This is the underside of a cat toy in which an arm turns about a vertical axis, riding on a track that raises and lowers it; 50,000 are needed a year. From the axis at ground level, with the front at -y, the base closes a shell 280 mm across its four flats and 298 mm across its four corners, which bow at 260 mm radius (2 mm wall leaning in 7°, foot at z 2, inner ribs ending at z 10), takes its four 6.2 mm posts ending at (±53, ±121, 24) with 2.9 mm screws from below, and carries a gearbox at radius 30 (0°, 120° and 240° from +x), z 17, and a post head 7.4 mm across at z 15.5 that brings down 60 N. The track, at radius 50, lies at z 32.1 up to 47.5° from the front and beyond 162.5°, and at z 15.6 from 81.5° to 128.5°, under up to 74 N from the arm, which hinges at radius 15, z 42, hangs 0 to 24° below level and rides on a round keel 3.8 mm across, its centre 8 mm below the hinge when level; a 30.5 × 42 × 6.3 mm cell at (-22, -81) with its leads at the front end, x -12, a 27 mm speaker at (22, -81), a plug of 5.8 × 4.5 mm crossing the track's line, a 100 × 56 mm cover at (0, -81) with its screws at (±43.5, -81, 12.1) and five 12 × 3 mm feet also need places.

One ABS moulding holds track, gearbox and shell, so their positions come from one tool and not from assembly.

- The track is the top of a 2 mm ring wall rising from the 1.8 mm floor. Its surface is the one the tilting arm sweeps, so contact stays along the wall's width.
- An opening 8.5 mm wide through the wall's foot at the front passes the plug. Its steel comes up through the floor, which saves a slide.
- The 60 N goes into a tubular pillar directly over the middle foot, so the floor doesn't bend under it.
- Four sockets, 10 mm across and 26 mm high, hold the shell's posts sideways. The screw heads sit in deep wells under a 2 mm web.
- A 2.5 mm fence places the cell and a ring the speaker, over 19 sound holes of 3.2 mm.
- Ribs 1 mm high and a lip up to z 10 stiffen the wide floor.

The part in CadQuery (millimetres):

```python
"""Base."""

import math
import cadquery as cq


def tan(degrees):
    return math.tan(math.radians(degrees))


def polar(radius, degrees):
    return cq.Vector(radius * math.cos(math.radians(degrees)), radius * math.sin(math.radians(degrees)), 0)


WALL = 2
THIN_WALL = 1.5
RIB = 1.2
DRAFT = 0.6  # posts, bosses and tall ribs
RUN = 0.2  # play of a moulded running fit, on the diameter
LEAD_IN = 0.3
ROOT_R = 0.6  # inside corners
CASE_SCREW = dict(d=2.9, length=9.5, pilot=2.3, clear=3.2, head=5.5, high=2.4)
SMALL_SCREW = dict(d=2.2, length=6.5, pilot=1.7, clear=2.5, head=4.2, high=1.8)
BOSS_D = 4.6
PILOT_DEPTH = 6.5
ACROSS_FLATS = 280
ACROSS_BOWS = 298
BOW_R = 260
SKIRT_Z = 2
LEAN = 7
FRONT_OPENING = 58  # degrees from the front to the openings in the deck overhead, where the arm lowers and raises its load
REAR_OPENING = 152
POST_X, POST_Y = 53, 121
POST_D = 6.2
POST_END = 24
LEAD_PITCH = 2  # JST PH
CELL_SOCKET_X = -12
FLOOR_Z = SKIRT_Z + 1.8
BASE_GAP = 0.3
LIP_Z = 10
LIP_W = 2.2
SOCKET_D = 10
SOCKET_Z = 30
SCREW_WELL_D = 6.6
FLOOR_RINGS = (78, 106)
FLOOR_SPOKES = 8
FLOOR_RIB_H = 1
FOOT_D, FOOT_H, FOOT_AT = 12, 3, 130
CELL = (30.5, 42, 6.3)  # a 603040 pouch at its largest, with the protection board across its lead end
CELL_ROOM = 1
CELL_AT = (-22, -81)
FENCE_H = 2.5
FOAM = (24, 34, 3)
FOAM_SQUEEZE = 1
SPEAKER_D = 27
SPEAKER_AT = (22, -81)
SPEAKER_SEAT = 0.8
SOUND_HOLE_D = 3.2
SOUND_RINGS = [(0, 1), (5, 6), (10, 12)]  # radius and number of holes
COVER = (100, 56)
COVER_Y = -81
COVER_R = 6
COVER_CEILING = FLOOR_Z + CELL[2] + FOAM[2] - FOAM_SQUEEZE
COVER_SCREWS = [(-43.5, COVER_Y), (43.5, COVER_Y)]
WIRE_PASS = (8.5, 6.5)  # passes the 5.8 x 4.5 body of a JST PHR-2 plug
GEARBOX_Z = 17
EAR_AT = 30
MOUNT_ANGLE = 0
HINGE_R, HINGE_Z = 15, 42
WEB = 3.8
LIFT_DOWN = 24
KEEL_R, KEEL_Z, KEEL_SPAN = WEB / 2, -8, (31, 47)
CAM_R, CAM_W = 50, 2
RAMP_SLOT_SIDE, RAMP_BRIDGE_SIDE, RAMP_BLEND = 10.5, 23.5, 6  # degrees from the middle of each opening to the high and to the low track, and the length of the eased ends
SPINDLE_HEAD = (7.4, 1.5)
SPINDLE_Z = GEARBOX_Z - SPINDLE_HEAD[1]
POSTS = [(x * POST_X, y * POST_Y) for x in (-1, 1) for y in (-1, 1)]
MOUNTS = [polar(EAR_AT, MOUNT_ANGLE + 120 * k) for k in range(3)]
FEET = [*(polar(FOOT_AT, 45 + 90 * k) for k in range(4)), cq.Vector(0, 0, 0)]


def turned(*profile):
    """A solid of revolution about z, from points (radius, z)."""
    return cq.Workplane("XZ").polyline(profile).close().revolve(360, (0, 0, 0), (0, 1, 0))


def placed(part, spots):
    """Copies of the part on those spots."""
    return cq.Workplane("XY").pushPoints(spots).eachpoint(lambda loc: part.val().moved(loc))


def boss(d, root, tip, draft=DRAFT, lead=0):
    """A round boss or core pin, d across at its tip and wider by the draft toward its root."""
    wide, back = d / 2 + abs(tip - root) * tan(draft), math.copysign(lead, root - tip)
    end = [(d / 2, tip + back), (d / 2 - lead, tip)] if lead else [(d / 2, tip)]
    return turned((0, root), (wide, root), *end, (0, tip))


def roots(part, z, spots, reach):
    """The edges at height z where the bosses on those spots meet their wall."""
    circles = [e for e in part.edges("%CIRCLE").vals() if reach / 2 < e.radius() < reach]
    return [e for e in circles if any((e.arcCenter() - cq.Vector(spot) - cq.Vector(0, 0, z)).Length < 0.01 for spot in spots)]


def bore(d, mouth, end, lead=LEAD_IN):
    """A pin hole with a lead-in at its mouth."""
    return turned((0, mouth), (d / 2 + lead, mouth), (d / 2, mouth + math.copysign(lead, end - mouth)), (d / 2, end), (0, end))


def pilot(screw, mouth, end):
    """A drafted, blind pilot hole for a thread-forming screw, with a lead-in."""
    r, back = screw["pilot"] / 2 + screw["d"] * tan(DRAFT), math.copysign(LEAD_IN, end - mouth)
    return turned((0, mouth), (r + LEAD_IN, mouth), (r, mouth + back), (r - abs(end - mouth) * tan(DRAFT), end), (0, end))


def ring(radius, width, root, tip, draft=DRAFT):
    """A round rib, of that width at its tip."""
    foot = width / 2 + abs(tip - root) * tan(draft)
    return turned((radius - foot, root), (radius + foot, root), (radius + width / 2, tip), (radius - width / 2, tip))


def drafted(outline, root, tip, draft):
    """The outline, laid at the height root and drawn in by the draft up or down to tip."""
    sections = [outline(0, root), outline(abs(tip - root) * tan(draft), tip)]
    return cq.Workplane(obj=cq.Solid.makeLoft(sections, True))


def oblong(width, depth, radius):
    return cq.Sketch().rect(width, depth).vertices().fillet(radius)


def octagon(inset, z):
    """Four flats and four bowed corners, that far inside the shell's foot."""
    flat = ACROSS_FLATS / 2 - inset
    bow = (ACROSS_BOWS / 2 - inset) / math.sqrt(2)
    centre = (BOW_R - ACROSS_BOWS / 2) / math.sqrt(2)
    end = math.sqrt((BOW_R - inset) ** 2 - (flat + centre) ** 2) - centre
    return (
        cq.Workplane("XY", origin=(0, 0, z))
        .moveTo(flat, -end)
        .lineTo(flat, end)
        .threePointArc((bow, bow), (end, flat))
        .lineTo(-end, flat)
        .threePointArc((-bow, bow), (-flat, end))
        .lineTo(-flat, -end)
        .threePointArc((-bow, -bow), (-end, -flat))
        .lineTo(end, -flat)
        .threePointArc((bow, -bow), (flat, -end))
        .close()
        .val()
    )


def leaning(inset, top):
    """All that lies that far inside the leaning wall, from the foot up to top."""
    return drafted(lambda drawn, z: octagon(inset + drawn, z), SKIRT_Z, top, LEAN)


def arm_tilt(angle):
    """Degrees that the arm hangs below level at that angle from the front: level at the front and rear, lowest at the sides."""
    length = RAMP_SLOT_SIDE + RAMP_BRIDGE_SIDE
    angle = 180 - abs(180 - abs(angle))
    run = min(max(min(angle - FRONT_OPENING, REAR_OPENING - angle) + RAMP_SLOT_SIDE, 0), length)
    eased = lambda s: s * s / (2 * RAMP_BLEND) if s < RAMP_BLEND else s - RAMP_BLEND / 2
    full = length - RAMP_BLEND
    return LIFT_DOWN * (eased(run) if run < length / 2 else full - eased(length - run)) / full


def keel(along, angle):
    """The middle of the arm's round keel, that far along the arm."""
    tilt = math.radians(arm_tilt(angle))
    reach = HINGE_R + along * math.cos(tilt) + KEEL_Z * math.sin(tilt)
    height = HINGE_Z - along * math.sin(tilt) + KEEL_Z * math.cos(tilt)
    return polar(reach, angle - 90) + cq.Vector(0, 0, height)


def cam_point(along, angle):
    """Where the arm's round keel touches the cam, that far along the arm."""
    up = (keel(along + 1, angle) - keel(along, angle)).cross(keel(along, angle + 0.01) - keel(along, angle - 0.01))
    return keel(along, angle) - up.normalized() * KEEL_R


def cam():
    """The cam wall: its top is the surface that the keel sweeps. It is greased, and its ramps are 37 degrees at most."""
    angles = list(range(-6, 187))
    rails = [cq.Edge.makeSpline([cam_point(along, a) for a in angles], parameters=angles) for along in (KEEL_SPAN[0] - 3, KEEL_SPAN[1] + 3)]
    above = cq.Solid.extrudeLinear(cq.Face.makeRuledSurface(*rails), cq.Vector(0, 0, HINGE_Z))
    half = cq.Workplane("XY").box(2 * CAM_R, 4 * CAM_R, 2 * HINGE_Z, centered=(False, True, True))
    return (
        ring(CAM_R, CAM_W, FLOOR_Z, HINGE_Z + KEEL_Z)
        .intersect(half)
        .cut(cq.Workplane(obj=above))
        .mirror("YZ", union=True)
    )


def screw_wells():
    well = boss(SCREW_WELL_D, SKIRT_Z, POST_END - WALL).union(boss(CASE_SCREW["clear"], SKIRT_Z, POST_END, draft=0))
    return placed(well, POSTS)


def wire_pass():
    """The motor's lead and its plug go through the foot of the cam wall; its steel comes up through the floor."""

    def outline(drawn, z):
        return cq.Workplane("XY", origin=(0, -CAM_R, z)).rect(WIRE_PASS[0] - 2 * drawn, 4.4 - 2 * drawn).val()

    return drafted(outline, SKIRT_Z, FLOOR_Z + WIRE_PASS[1], 3)


def grille(root, tip):
    """The pins that form the sound holes."""
    spots = [polar(radius, 360 / count * k) for radius, count in SOUND_RINGS for k in range(count)]
    return placed(boss(SOUND_HOLE_D, root, tip), spots)


rib_top = FLOOR_Z + FLOOR_RIB_H

# Floor with a lip that the shell's ribs stand on
base = leaning(WALL + BASE_GAP, LIP_Z)
room = drafted(lambda drawn, z: octagon(WALL + BASE_GAP + LIP_W + drawn, z), LIP_Z, FLOOR_Z, 1)
base = base.cut(room.faces("<Z").edges().fillet(ROOT_R))

# Low rings and spokes, which stop short of the cell cover
ribs = (
    cq.Workplane("XY", origin=(0, 0, FLOOR_Z))
    .polarArray((CAM_R + FLOOR_RINGS[-1]) / 2, 180 / FLOOR_SPOKES, 360, FLOOR_SPOKES)
    .rect(FLOOR_RINGS[-1] - CAM_R, RIB)
    .extrude(FLOOR_RIB_H)
)
for radius in FLOOR_RINGS:
    ribs = ribs.union(ring(radius, RIB, FLOOR_Z, rib_top))
ribs = ribs.cut(
    cq.Workplane("XY", origin=(0, COVER_Y, 0)).placeSketch(oblong(COVER[0] + 1, COVER[1] + 1, COVER_R)).extrude(rib_top)
)
base = base.union(ribs)

# Sockets for the shell's posts
base = (
    base.union(placed(boss(SOCKET_D, FLOOR_Z, SOCKET_Z), POSTS))
    .cut(placed(boss(POST_D + RUN + 0.1, SOCKET_Z, POST_END), POSTS))
    .cut(placed(bore(POST_D + RUN, SOCKET_Z, POST_END + 1, lead=0.6), POSTS))
    .cut(screw_wells())
)

# Cam, and the pillars of the gearbox
base = base.union(cam()).cut(wire_pass())
for spots, top in ((MOUNTS, GEARBOX_Z), (COVER_SCREWS, COVER_CEILING)):
    base = base.union(placed(boss(BOSS_D, FLOOR_Z, top, lead=LEAD_IN), spots))
    base = base.cut(placed(pilot(SMALL_SCREW, top, top - PILOT_DEPTH), spots))
base = base.cut(placed(boss(BOSS_D / 2, SKIRT_Z, GEARBOX_Z - PILOT_DEPTH - THIN_WALL), MOUNTS))
base = base.newObject(
    roots(base, FLOOR_Z, MOUNTS + COVER_SCREWS, BOSS_D) + roots(base, FLOOR_Z, POSTS, SOCKET_D)
).fillet(ROOT_R)

# Fence for the cell, open at its leads; ring, seat and sound holes for the speaker
cell_floor = cq.Workplane("XY", origin=(*CELL_AT, FLOOR_Z))
fence = (
    cell_floor.placeSketch(oblong(CELL[0] + CELL_ROOM + 2 * RIB, CELL[1] + CELL_ROOM + 2 * RIB, RIB + 0.5))
    .extrude(FENCE_H)
    .cut(cell_floor.placeSketch(oblong(CELL[0] + CELL_ROOM, CELL[1] + CELL_ROOM, 0.5)).extrude(FENCE_H))
    .cut(
        cq.Workplane("XY", origin=(CELL_SOCKET_X, CELL_AT[1] - CELL[1] / 2, FLOOR_Z))
        .rect(4 * LEAD_PITCH, 6)
        .extrude(FENCE_H)
    )
)
base = base.union(fence)
inside, seat = SPEAKER_D / 2 + RUN / 2, FLOOR_Z + SPEAKER_SEAT
speaker_ring = turned(
    (inside - 1.2, FLOOR_Z),
    (inside + RIB, FLOOR_Z),
    (inside + RIB - 0.1, FLOOR_Z + FENCE_H),
    (inside + 0.1, FLOOR_Z + FENCE_H),
    (inside, seat),
    (inside - 1.2, seat),
)
base = base.union(speaker_ring.translate((*SPEAKER_AT, 0))).cut(grille(FLOOR_Z, SKIRT_Z).translate((*SPEAKER_AT, 0)))

# Recesses for the feet; over the middle one stands the pillar of the centre post
over_foot = FOOT_H + RIB
base = (
    base.union(placed(boss(FOOT_D + 4, FLOOR_Z, over_foot, draft=20), FEET))
    .cut(placed(boss(FOOT_D + 0.6, SKIRT_Z, FOOT_H, draft=10), FEET))
    .union(ring((SPINDLE_HEAD[0] - THIN_WALL) / 2, THIN_WALL, over_foot, SPINDLE_Z))
)

result = base
```
